- Carries the tail end of a 4 m conveyor screw in its bearing. Lengths run outward from the end of the screw's pipe.
- Pipe: bore 40 H8, 140 mm deep, with two M12 bolts across it, 60 and 120 mm in.
- Seals: two rubbing lip seals for a 40 mm shaft, between 122 and 144 mm. They are slid on from the outer end.
- Bearing: 40 mm bore, balls at 171 mm, inner ring ending at 201 mm. A screw in the ring, with a 5.5 mm dog, points at the shaft at 193 mm and must make the ring turn with it.
- A closed cap leaves room up to 218 mm.
- The screw grows 3.4 mm between -10 and +60 °C; thrust is held at the other end.
- Load: 1.7 kN across the bearing at a full-torque start, 60 rpm both ways.
- Abrasive dust outside the seals. 120 a year.

This shaft has to turn with its bearing ring and yet slide through it as the screw warms. A slot 6 mm wide, 20 mm long and 4 mm deep takes the ring's dog and lets it move 7 mm each way, twice the growth.

It is turned from C45, which can be hardened. A 40 mm track under the seals is induction hardened and ground, because dust at the lips would wear a groove in soft steel.

The inner 141.5 mm is 39.9 mm in diameter and slides into the pipe. Two 12.5 mm holes, 20 and 80 mm from that end, take the cross bolts. The rest is 39.97 mm, a close sliding fit in the bearing.

The outer end tapers over 4 mm so that it does not cut the seal lips. The lips also pass over the slot on their way in. When free they are 0.4 mm a side smaller than the shaft, so they can dip that far into the slot, and sharp edges would cut them. Its edges therefore have a 0.5 mm radius. While the seals go on, smooth tape at most 0.1 mm thick covers the slot; the tape comes off before the bearing goes on, which has no room for it. Total length is 350 mm, which leaves 8 mm to the cap.

Bending at the pipe's mouth is modest: 1.7 kN x 171 mm / 6,240 mm³ = 47 N/mm².

The part in CadQuery (millimetres):

```python
"""Tail shaft. It slides in the tail bearing as the screw warms, and turns the inner ring by a dog screw in its slot.

Z runs outward from the shaft's inner end, which lies 140 inside the pipe: the pipe's end is at z = 140.
"""

from math import radians, tan
import cadquery as cq

PLATE = 6
PIPE_L = 1865
BUSH_L = 140
CROSS_HOLE_D = 12.5
CROSS_HOLES = (60, 120)  # from each pipe end
SHAFT_D = 40
SEAT_D = SHAFT_D - 0.03  # f7, ground: slides into the end bearings, and the seals run on it
SPIGOT_D = SHAFT_D - 0.1  # slides into the bush in the pipe's end
LEAD_IN = 1.5
SEAL_LEAD_L = 4  # a flatter lead-in on the ends over which the seals go on
CENTRE_D, CENTRE_ANGLE = 6.7, 60  # centre holes of the shafts
SECTION_L = 2000
TOP_HOLE_END = 40
TOP_HOLE_PITCH = 320
TOP_HOLE_COUNT = 7
TOP_HOLES = [TOP_HOLE_END + k * TOP_HOLE_PITCH for k in range(TOP_HOLE_COUNT)]  # from the section's end
GASKET_SEAT = 2
HEAD_Y = PLATE + GASKET_SEAT  # the first section begins
JOINT_Y = HEAD_Y + SECTION_L
SECOND_Y = JOINT_Y + GASKET_SEAT
END_Y = SECOND_Y + SECTION_L
TAIL_PLATE_Y = END_Y + GASKET_SEAT
TAIL_Y = TAIL_PLATE_Y + PLATE
HANGER_Y = HEAD_Y + TOP_HOLES[-1]
HANGER_GAP = 70  # between the screw's two pipes, where a hanger bearing carries them
SCREW_REACH = HANGER_GAP / 2 + PIPE_L  # from the hanger to the outer end of each pipe
RING_SCREW_AT = 43.2
TAIL_SHAFT_L = 350
TAIL_SHAFT_HOLES = [BUSH_L - at for at in CROSS_HOLES]
TAIL_SHAFT_Y = HANGER_Y + SCREW_REACH - BUSH_L
DOG_SLOT_W, DOG_SLOT_L, DOG_SLOT_DEPTH, DOG_SLOT_AT = 6, 20, 4, TAIL_Y + RING_SCREW_AT - TAIL_SHAFT_Y
DOG_SLOT_EDGE_R = 0.5  # round the slot's mouth: the seal lips pass over it
SPIGOT_L = BUSH_L + LEAD_IN


def cone_depth(d, angle):
    """Of a drill's point or a centre hole."""
    return d / 2 / tan(radians(angle / 2))


def cross_holes(heights):
    """Coupling bolt holes, along X."""
    return (
        cq.Workplane("YZ")
        .pushPoints([(0, z) for z in heights])
        .circle(CROSS_HOLE_D / 2)
        .extrude(SHAFT_D, both=True)
    )


centre_depth = cone_depth(CENTRE_D, CENTRE_ANGLE)

# half section, with the lead-ins and centre holes
blank = (
    cq.Workplane("XZ")
    .polyline([
        (0, centre_depth),
        (CENTRE_D / 2, 0),
        (SPIGOT_D / 2 - LEAD_IN, 0),
        (SPIGOT_D / 2, LEAD_IN),
        (SPIGOT_D / 2, SPIGOT_L),
        (SEAT_D / 2, SPIGOT_L),
        (SEAT_D / 2, TAIL_SHAFT_L - SEAL_LEAD_L),
        (SEAT_D / 2 - LEAD_IN, TAIL_SHAFT_L),
        (CENTRE_D / 2, TAIL_SHAFT_L),
        (0, TAIL_SHAFT_L - centre_depth),
    ])
    .close()
    .revolve(360, (0, 0), (0, 1))
    .cut(cross_holes(TAIL_SHAFT_HOLES))
)

dog_slot = (
    cq.Workplane(cq.Plane(origin=(0, SHAFT_D / 2, DOG_SLOT_AT), xDir=(0, 0, 1), normal=(0, 1, 0)))
    .slot2D(DOG_SLOT_L, DOG_SLOT_W)
    .extrude(DOG_SLOT_DEPTH, both=True)
)

# takes in the edges at the shaft's surface, and none of the slot's floor or walls
slot_mouth = cq.selectors.BoxSelector(
    (-DOG_SLOT_W, SHAFT_D / 2 - 1, DOG_SLOT_AT - DOG_SLOT_L),
    (DOG_SLOT_W, SHAFT_D / 2 + 1, DOG_SLOT_AT + DOG_SLOT_L),
)

result = blank.cut(dog_slot).edges(slot_mouth).fillet(DOG_SLOT_EDGE_R)
```
